A drone's foam wing is hollow and open underneath, so that tubes and wires can be laid in. This part closes the inner section, flush with the flat underside. Two per aircraft, 600 a year; one shape should fit both wings.

Datum: the wing's root end, at the leading edge.
- Section length: 272 mm. Chord 330 mm at the root and 272 mm at the outer end; the leading edge is straight.
- The hollow runs from 7 to 90 % of the chord, with a 4 mm ledge in front and behind.
- The underside is flat from 9 % of the chord aft; ahead of that it curves up toward the leading edge.
- The motor controller's lid, 56 × 72 mm, is centred 186 mm out, 133 mm aft.
- Plywood ribs 3 mm thick stand through to the surface at 108 and 266.5 mm out, from 42 to 101 and from 167 to 193 mm aft.
- Air load at 4 g: about 260 Pa. The longest unsupported bay is 106 mm.
- It is never opened in service.

A flat underside means a flat cover, and a steel-rule die cuts outline, window and slots in one stroke. That suits 600 a year far better than another foam mould.

I use 45 g/l EPO sheet, 3 mm thick. Across the 106 mm bay the air load bends it to 0.75 × 0.00026 × (106 / 3)² = 0.24 MPa, against about 0.6 for this foam, and the glued edges help further.

The panel is 282 mm from front to rear at the root and 234 mm at its outer end, resting on the ledges. Its front edge lies at under 6 % of the chord, ahead of the flat, where a flat sheet stands about 0.7 mm proud of the skin. So once the glue has set, the front 11 mm is sanded down to the skin, before painting. That leaves 2.3 mm of foam at the edge; even a cover as thin as that all over would see only 0.24 × (3 / 2.3)² = 0.41 MPa. A bevel cut before gluing would make left and right covers differ. A window 0.6 mm larger than the controller's lid leaves an even gap round it. Four slots, 3.4 mm wide, take the rib feet, which are glued in and tie the cover to the tubes' frame. With no recess on either face, the same piece turns over for the other wing.

The model, in build123d:

```python
"""Inner wing cover. X runs outward from the aircraft's middle, so the wing's root end is at X = 78; the leading edge is at Y = 0 and the sheet's middle at Z = 0."""

import math
from build123d import *

SEAM = 0.6
SLIP = 0.4
WING_Z, ANHEDRAL = 86, 1.5
SIDE_X, RIB_T = 72, 3
ROOT_X = SIDE_X + 2 * RIB_T
ROOT, KINK, TIP = (ROOT_X, 0, 330, 36), (350, 0, 272, 30), (1000, -45, 186, 21)
COVER_T = 3
LEDGE = 4
HOLLOW_FROM = 0.07
INNER_HOLLOW_TO = 0.9
SPAR_RIBS, SPAR_RIB_T, SPAR_RIB_Y = {"inner": 184.5, "outer": 343}, 3, (42, 193)
SPAR_RIB_FEET = ((SPAR_RIB_Y[0], 101), (167, SPAR_RIB_Y[1]))
MOTOR_X = 264
ESC_Y = 133
ESC_COVER = (56, 72)
CUT = Mode.SUBTRACT


def tan(degrees):
    return math.tan(math.radians(degrees))


def between(rows, at):
    """The row at that place, straight between its neighbours."""
    a, b = next(((a, b) for a, b in zip(rows, rows[1:]) if at <= b[0]), rows[-2:])
    return tuple(u + (v - u) * (at - a[0]) / (b[0] - a[0]) for u, v in zip(a, b))


def wing_row(x):
    return (*between([ROOT, KINK, TIP], x), WING_Z - max(x - KINK[0], 0) * tan(ANHEDRAL))


def chord_y(x, share):
    _, lead, chord, *_ = wing_row(x)
    return lead + share * chord


def panel_outline(rear_edge, grow, shift=0):
    """A cover's outline. Its rear edge is given from the root outward as x and share of the chord."""
    front_edge = [(x, HOLLOW_FROM, -1) for x, _ in (rear_edge[0], rear_edge[-1])]
    return Face(Wire.make_polygon([(x - shift, chord_y(x, u) + way * grow) for x, u, way in (*front_edge, *((x, u, 1) for x, u in rear_edge[::-1]))]))


def inner_cover_outline(play=0):
    return panel_outline([(x, INNER_HOLLOW_TO) for x in (ROOT_X - play, KINK[0] - 0.1 + play)], LEDGE + play)


def spar_rib_slots():
    """In the inner cover: centre and size."""
    return [((x + SPAR_RIB_T / 2, (y0 + y1) / 2), (SPAR_RIB_T + SLIP, y1 - y0 + SEAM)) for x in SPAR_RIBS.values() for y0, y1 in SPAR_RIB_FEET]


with BuildPart() as part:
    with BuildSketch():
        add(inner_cover_outline())
        with Locations((MOTOR_X, ESC_Y)):
            RectangleRounded(ESC_COVER[0] + SEAM, ESC_COVER[1] + SEAM, 4, mode=CUT)
        for centre, size in spar_rib_slots():
            with Locations(centre):
                Rectangle(*size, mode=CUT)
    extrude(amount=COVER_T / 2, both=True)  # cut flat; the front 11 is sanded down to the skin once glued in

result = part.part
```
